This is the sliding member of a lift guide: it moves up and down 50 mm with the deck of an indoor transport robot and keeps it level. It runs in two PTFE-lined bushes of 20 mm bore, 107.5 mm between centres and 129 mm over their outer faces. Its top end stands 21 mm deep in a socket of 20.04 mm bore under the deck; at its lower end a washer forms the upper end stop. Socket and washer each have a 9 mm hole on the axis. With the deck down, the socket rests on the upper bush; with it up, the washer meets the lower one. Each bush presses sideways with up to 600 N. Floors are dusty, and 1,200 are used a year.

The length follows from what the column passes: 129 mm of guide, 50 of stroke and 21 in the socket make 200 mm.

The PTFE lining needs a hard, smooth partner, so I buy ground, hardened shaft of 20 mm and cut it to length. Its fit is f7, measured over the chrome: 0.020 to 0.041 mm under size. The common h6 shaft can measure a full 20 mm, and would bind in a tight bush. Hard chrome keeps it from rusting, since rust would wear the lining. Grinding each piece in-house would add nothing.

From the upper bush up to the socket the bending moment is 600 N × 107.5 mm = 64.5 N m. At the socket's mouth, with the thread's hole taken off the section, that gives about 84 MPa, which this steel carries easily.

Both ends are faced, chamfered 1 mm so that they enter the bushes without scraping them, and tapped M8, 22 mm deep. The threads lie in the soft core under the hard skin. Both ends are alike, so the column cannot go in upside down.

CAD program (build123d, mm):

```python
"""Column."""

from build123d import *

DOWN = (0, 0, -1)
PITCH = {3: 0.5, 4: 0.7, 5: 0.8, 6: 1, 8: 1.25}
COLUMN_D = 20
COLUMN_L = 200
COLUMN_TAP = 22


def section(*corners):
    """Half the section of a turned piece. A corner is (diameter, z) or (diameter, z, chamfer)."""
    points = [Vector(c[0] / 2, c[1]) for c in corners]
    outline = []
    for k, (corner, point) in enumerate(zip(corners, points)):
        beside = (points[k - 1], points[(k + 1) % len(points)])
        outline += [point + (p - point).normalized() * corner[2] for p in beside] if len(corner) > 2 else [point]
    return Plane.XZ * Face(Wire.make_polygon(outline))


def drill(plane, places, d, depth):
    """Holes from a plane into the piece that is being built, against the plane's normal."""
    for place in places:
        with Locations(plane.location * Pos(*place)):
            Cylinder(d / 2, depth, align=(Align.CENTER, Align.CENTER, Align.MAX), mode=Mode.SUBTRACT)


def tap_blind(plane, places, d, depth):
    """A thread of that depth, in a core hole that goes three pitches further."""
    drill(plane, places, d, depth)
    drill(plane, places, round(d - PITCH[d] + 0.01, 1), depth + 3 * PITCH[d])


def level(z):
    return Plane.XY.offset(z)


def underside(z):
    return Plane((0, 0, z), (1, 0, 0), DOWN)


with BuildPart() as column:
    revolve(section((0, 0), (COLUMN_D, 0, 1), (COLUMN_D, COLUMN_L, 1), (0, COLUMN_L)))
    for end in (level(COLUMN_L), underside(0)):
        tap_blind(end, [(0, 0)], 8, COLUMN_TAP)

result = column.part
```
